Front insulator of a 480 V socket: it leads a plug's pins into floating brass sleeves. Depths run from its front face; angles anticlockwise from 3 o'clock.

- Outside: 57.5 to 60 mm across, clear for 67.5 mm for the plug's shroud.
- Housing: shoulder at 69 mm, bore 71.4 mm there, keyway 10 mm wide at 6 o'clock, its round end at radius 41.8 mm; four 3.5 mm screws at radius 44 mm on the diagonals.
- A rear cover meets it at 72 mm, with a round cup, 18.3 mm wide behind a chamfer 0.6 mm deep, for each power and earth body.
- Sleeves at radius 18.25 mm, mouth / shoulder depth: earth 240°, 12 / 75; neutral 312°, 19.5 / 73.5; phases 24°, 96°, 168°, 21 / 75. Pilot at the centre, 21 / 44.
- Tips over their springs: earth 13.5, power 12, pilot 9 mm; bodies 17 mm, the pilot's 9 mm.
- Pins: power 8, earth 10, pilot 6 mm. The earth pin must not pass a power entry.
- Creepage 6.35 mm; pull 275 N; up to 95 °C; 20,000 a year.

Long walls must stay stiff when warm and insulate, so this is a moulding in glass-filled, flame-retardant PA6.

The plug's limits set the draft. At 0.6° the outside grows from 58.5 mm at the face to 59.9 mm at the end of the shroud's room, just within 60.

Each entry narrows toward its sleeve. The power throats narrow from 9.4 to about 9.1 mm, which passes an 8 mm pin and stops a 10 mm one. Behind them, sockets leave the sleeves' tips 0.25 mm of float all round.

The power and earth bodies stand only 4.5 mm apart, less than the creepage asked. A U-shaped barrier therefore surrounds each of these sleeves. It runs past the joint to the sleeve's shoulder, 3 mm into the cover, or 1.5 mm at the neutral. The same barrier ends bear the shoulders when the plug is pulled, at about 275 / 5 = 55 N each.

A 3 mm collar passes that pull to the housing. A 1.5 mm register centres it in the bore and keys it in the keyway.

The model, in CadQuery:

```python
"""Contact carrier.

z = 0 is the housing's rim, 3 mm in front of the carrier's front face; +z faces the plug and +y is up.
"""

from math import cos, radians, tan
import cadquery as cq

DRAFT, DEEP_DRAFT, SHUT_OFF = 0.8, 0.6, 3
TAPER = tan(radians(DRAFT))
WALL = 2.5
RIB = 1.5
PLAY = 0.25
BORE_R, CARRIER_R, CONTACT_R = 35.7, 29.25, 18.25
EARTH_AT, POLES = 240, 5
KEYWAY_W, KEYWAY_R = 10, 41.8
FACE_Z = -3
SHROUD_ROOM = 67.5
REGISTER = 1.5
KEY_WALL = 1.8
SCREW_R = 44
SCREW_AT = 45
SCREW_HOLE = 4
SCREW_BOSS = 7
EAR_ROOT = 30
SKEW = 55  # the terminal screws, in the cover, lie so many degrees off the radius; no effect here, as the pilot's socket is round
POWER = dict(d=11.5, nose=54, body=17)
EARTH = dict(POWER, d=13, nose=63)
PILOT = dict(d=8.5, nose=23, body=9)
BAND_T = 0.5
GROOVE = 0.25
POWER_ENTRY = [(8.5, 0), (8.4, 8.5), (7.4, 8.5), (4.7, 11)]
EARTH_ENTRY = [(8.5, 0), (8.45, 0.5), (5.6, 3.5)]
PILOT_ENTRY = [(6, 0), (5.95, 0.5), (3.4, 3.3)]
CARRIER_EDGE = 1
CARRIER_WALL, COLLAR_R, COLLAR_T, SOCKET_L, SOCKET_WALL = 2, 39, 3, 5, 1
CHAMBER_WALL = 2.45
# sleeve, entry, radius, angle, mouth
CONTACTS = [(EARTH, EARTH_ENTRY, CONTACT_R, EARTH_AT, -15),
            *[(POWER, POWER_ENTRY, CONTACT_R, EARTH_AT + 360 / POLES * k, mouth)
              for k, mouth in enumerate((-22.5, -24, -24, -24), 1)],
            (PILOT, PILOT_ENTRY, 0, EARTH_AT - 180 + SKEW, -24)]
SEAT_Z = FACE_Z - SHROUD_ROOM - REGISTER
COVER_Z = SEAT_Z - COLLAR_T


def turned(outline):
    """An outline of (radius, z), revolved about the axis."""
    return cq.Workplane("XZ").polyline(outline).close().revolve(360, (0, 0, 0), (0, 1, 0))


def post(radius, tip, root, draft=DRAFT):
    """A drafted round with that radius at its tip, growing toward its root."""
    return turned([(0, tip), (radius, tip), (radius + abs(root - tip) * tan(radians(draft)), root), (0, root)])


def keyway(z, height, grow=0):
    return (cq.Workplane("XY", origin=(0, KEYWAY_W - KEYWAY_R, z))
            .slot2D(2 * (KEYWAY_W + grow), KEYWAY_W + 2 * grow, 90)
            .extrude(height))


def collar():
    """The outline that carrier and cover share, with four screw ears."""
    root_r = SCREW_R - (EAR_ROOT - SCREW_BOSS) / 2
    ear = (cq.Workplane("XY", origin=(0, 0, COVER_Z))
           .polyline([(SCREW_R, SCREW_BOSS / 2), (root_r, EAR_ROOT / 2),
                      (root_r, -EAR_ROOT / 2), (SCREW_R, -SCREW_BOSS / 2)])
           .close().extrude(COLLAR_T)
           .moveTo(SCREW_R, 0).circle(SCREW_BOSS / 2).extrude(COLLAR_T)
           .moveTo(SCREW_R, 0).circle(SCREW_HOLE / 2).cutBlind(COLLAR_T))
    body = cq.Workplane("XY", origin=(0, 0, COVER_Z)).circle(COLLAR_R).extrude(COLLAR_T)
    for k in range(4):
        body = body.union(ear.rotate((0, 0, 0), (0, 0, 1), SCREW_AT + 90 * k))
    return body


def placed(body, radius, angle):
    """Moved onto a contact's axis, with +x straight outward."""
    return body.translate((radius, 0, 0)).rotate((0, 0, 0), (0, 0, 1), angle)


def float_radius(sleeve):
    return sleeve["d"] / 2 - GROOVE + BAND_T + PLAY


def block(x, length, width, top, depth, draft):
    """A block centred on x that narrows downward on all four sides."""
    inset = depth * tan(radians(draft))
    return (cq.Workplane("XY", origin=(x, 0, top))
            .rect(length, width)
            .workplane(offset=-depth)
            .rect(length - 2 * inset, width - 2 * inset)
            .loft(ruled=True))


def barrier(sleeve, z, inset=0):
    """The U-shaped outline of a barrier, open outward."""
    inner = float_radius(sleeve) + inset
    outer = float_radius(sleeve) + CHAMBER_WALL - inset
    end = sleeve["body"] - inset
    return (cq.Workplane("XY", origin=(0, 0, z))
            .moveTo(end, outer)
            .lineTo(0, outer)
            .threePointArc((-outer, 0), (0, -outer))
            .lineTo(end, -outer)
            .lineTo(end, -inner)
            .lineTo(0, -inner)
            .threePointArc((-inner, 0), (0, inner))
            .lineTo(end, inner)
            .close()
            .val())


def chamber(sleeve, mouth):
    """A U-shaped barrier and a rib round one sleeve; their ends enter the cover and bear its shoulder"""
    room = float_radius(sleeve)
    shoulder = mouth - sleeve["nose"]
    top = FACE_Z - WALL
    depth = top - shoulder
    walls = cq.Solid.makeLoft([barrier(sleeve, top), barrier(sleeve, shoulder, depth * tan(radians(DEEP_DRAFT)))], True)
    rib = block(1.5 * room, room, WALL, top, depth, DEEP_DRAFT)
    shell = post(CARRIER_R - 1, FACE_Z, COVER_Z, DEEP_DRAFT).translate((-CONTACT_R, 0, 0))
    room_in_cover = post(sleeve["body"] / 2 + 2 * PLAY, shoulder, COVER_Z)
    return cq.Workplane(obj=walls).union(rib).intersect(shell.union(room_in_cover))


def hood(reach, width, tip, root):
    """A drafted block from a contact's axis outward, with these sizes at its tip."""
    height = root - tip
    return (cq.Workplane("XY", origin=(0, 0, tip))
            .rect(reach, width, centered=(False, True))
            .workplane(offset=height)
            .rect(reach + height * tan(radians(SHUT_OFF)), width + 2 * height * TAPER, centered=(False, True))
            .loft(ruled=True))


carrier = post(CARRIER_R, FACE_Z, SEAT_Z, DEEP_DRAFT).faces(">Z").edges().fillet(CARRIER_EDGE)

# Collar, with a register for the bore and a key for the keyway
carrier = carrier.union(collar().union(keyway(COVER_Z, COLLAR_T, KEY_WALL)))
register = (cq.Workplane("XY", origin=(0, 0, SEAT_Z)).circle(BORE_R - PLAY).extrude(REGISTER)
            .union(keyway(SEAT_Z, REGISTER, -PLAY))
            .cut(cq.Workplane("XY", origin=(0, 0, SEAT_Z)).circle(BORE_R - CARRIER_WALL).extrude(REGISTER))
            .cut(keyway(SEAT_Z, REGISTER, -CARRIER_WALL)))
carrier = carrier.union(register)
carrier = carrier.cut(post(CARRIER_R - CARRIER_WALL, FACE_Z - WALL, COVER_Z, DEEP_DRAFT))

# Webs close the slits between the entries' bosses
web = block(CONTACT_R * cos(radians(180 / POLES)), 2 * WALL, 2 * CARRIER_WALL,
            FACE_Z - WALL, POWER_ENTRY[-1][1] - WALL, DRAFT)
for k in range(POLES):
    carrier = carrier.union(web.rotate((0, 0, 0), (0, 0, 1), EARTH_AT - 180 + 360 / POLES * k))

# Behind each entry a socket holds the sleeve's tip and spring, with room to float
for s, contact_entry, radius, angle, contact_mouth in CONTACTS:
    mouth = contact_mouth + 2 * PLAY
    end = contact_mouth - (s["nose"] if s is PILOT else SOCKET_L)
    entry = [(r, FACE_Z - depth) for r, depth in contact_entry]
    throat, throat_z = entry[-1]
    wide = float_radius(s) + (mouth - end) * TAPER
    if s is not PILOT:
        carrier = carrier.union(placed(chamber(s, contact_mouth), radius, angle))
        carrier = carrier.union(placed(post(entry[1][0] + RIB, throat_z - 1, FACE_Z - 1), radius, angle))
        carrier = carrier.union(placed(hood(CARRIER_R - CONTACT_R - CARRIER_WALL, 2 * float_radius(s) + RIB,
                                            throat_z - 1, FACE_Z - 1), radius, angle))
    carrier = carrier.union(placed(post(wide + SOCKET_WALL, end, FACE_Z - 1), radius, angle))
    cavity = turned([(0, FACE_Z), *entry, (throat - (throat_z - mouth) * TAPER, mouth), (float_radius(s), mouth),
                     (wide, end), (0, end)])
    carrier = carrier.cut(placed(cavity, radius, angle))

result = carrier
```
